Where the lead leaves our servo it needs guarding from the metal edge and holding against tugs. The lead is flat: three cores of Ø1.15 at 1.2 pitch.

Use the outer face of the case as x = 0, counting inwards, with the lead's centre as y = z = 0. The lower case wall is 0.8 thick there and has a notch 4.6 wide, open at the top, with its floor at z −1.3. The upper case part closes it at z 1.3; its wall is 1.3 thick. Inside, a circuit board lies at z −2.8 and another at z 4.2. The grommet is threaded on the lead before soldering, goes into the upper part from below, and is then shut in by the lower part.

Outside, keep within 5 mm of the face. Expect −20 to 65 °C, oily hands and workshop grease. 5,000 a year.

NBR stands grease and stays flexible in this range, so the grommet is moulded from it, in a mould that parts through the lead's plane, with a side core for the cable way.

The case does the gripping. The neck is 2.9 high in a 2.6 opening, so closing the case squeezes it on the lead. The way is 3.4 × 1.0 for a lead of 3.55 × 1.15, which makes it tight even before that.

Against tugs, one hook drops 1.1 behind the lower wall and another rises 1.1 behind the upper, which starts 0.5 further in because that wall is thicker. The lower hook is 5.6 wide, so it also catches beside the notch. It ends 0.4 above the board.

Outside, a flange of 5.6 × 3.4 covers the notch. From it a taper runs out to 3.5 from the case, so that the lead bends over rubber and not over the metal edge.

The model, in CadQuery:

```python
"""Grommet."""

import cadquery as cq

BOTTOM_H = 8
LEAD_IN = 0.3  # chamfer that leads the hooks in behind the walls
LIP_T = 0.5
END_WALL = 0.8
GROMMET_Z, GROMMET_W, GROMMET_H, GROMMET_T, GROMMET_R = 6.7, 5.6, 3.4, 1.6, 0.6
GROMMET_OUT, GROMMET_EDGE_R, TAPER_ROOT, TAPER_TIP, TAPER_R = 3.5, 0.18, (5.2, 3), (4.9, 2.4), 0.45
SEAM_OUT, SEAM_H = 0.08, 0.2  # the mould's parting line, along both sides
NOTCH_W, NOTCH_H = 4.6, 2 * (BOTTOM_H - GROMMET_Z)
NECK_OVER, WAY_D = 0.3, 1  # the closed case squeezes the neck on the lead, for which the way is tight
KEEPER_W, KEEPER_T, KEEPER_R, KEEPER_DROP, KEEPER_RISE = 5.6, 1.3, 0.2, 1.1, 1.1  # it hooks behind the walls of both case parts
CORE_PITCH = 1.2


def keeper(x, width, height):
    """A hook of the grommet, from x to its inner end, reaching that far up or down from the lead."""
    end = END_WALL + KEEPER_T
    hook = (
        cq.Workplane("XY")
        .center((x + end) / 2, 0)
        .rect(end - x, width)
        .extrude(height)
        .edges("|Z")
        .fillet(KEEPER_R)
    )
    lead_in = cq.Workplane("XZ").center(x, height).polygon(4, 2 * LEAD_IN).extrude(width, both=True)
    return hook.cut(lead_in)


hole = True

grommet = (
    cq.Workplane("XY", origin=(-GROMMET_T, 0, 0))
    .box(GROMMET_T, GROMMET_W, GROMMET_H, centered=(False, True, True))
    .edges("|X")
    .fillet(GROMMET_R)
    .faces("<X")
    .edges()
    .fillet(GROMMET_EDGE_R)
)

root = cq.Sketch().rect(*TAPER_ROOT).vertices().fillet(TAPER_R).reset()
tip = cq.Sketch().rect(*TAPER_TIP).vertices().fillet(TAPER_R).reset()
taper = (
    cq.Workplane("YZ", origin=(-GROMMET_T, 0, 0))
    .placeSketch(root, tip.moved(cq.Location(cq.Vector(0, 0, GROMMET_T - GROMMET_OUT))))
    .loft()
)

side = [(x, w / 2 + SEAM_OUT) for x, w in ((0, GROMMET_W), (-GROMMET_T, GROMMET_W), (-GROMMET_T, TAPER_ROOT[0]), (-GROMMET_OUT, TAPER_TIP[0]))]
seam = (
    cq.Workplane("XY")
    .polyline(side + [(x, -y) for x, y in side[::-1]])
    .close()
    .extrude(SEAM_H / 2, both=True)
)

# Neck, and the hooks behind the lower and the upper case part
neck = cq.Workplane("XY").box(END_WALL + KEEPER_T, NOTCH_W, NOTCH_H + NECK_OVER, centered=(False, True, True))
grommet = (
    grommet.union(taper)
    .union(seam)
    .union(neck)
    .union(keeper(END_WALL, KEEPER_W, -NOTCH_H / 2 - KEEPER_DROP))
    .union(keeper(END_WALL, KEEPER_W, NOTCH_H / 2))
    .union(keeper(END_WALL + LIP_T, NOTCH_W, NOTCH_H / 2 + KEEPER_RISE))
)
if hole:
    way = cq.Workplane("YZ").slot2D(2 * CORE_PITCH + WAY_D, WAY_D).extrude(GROMMET_OUT, both=True)
    grommet = grommet.cut(way)

result = grommet
```
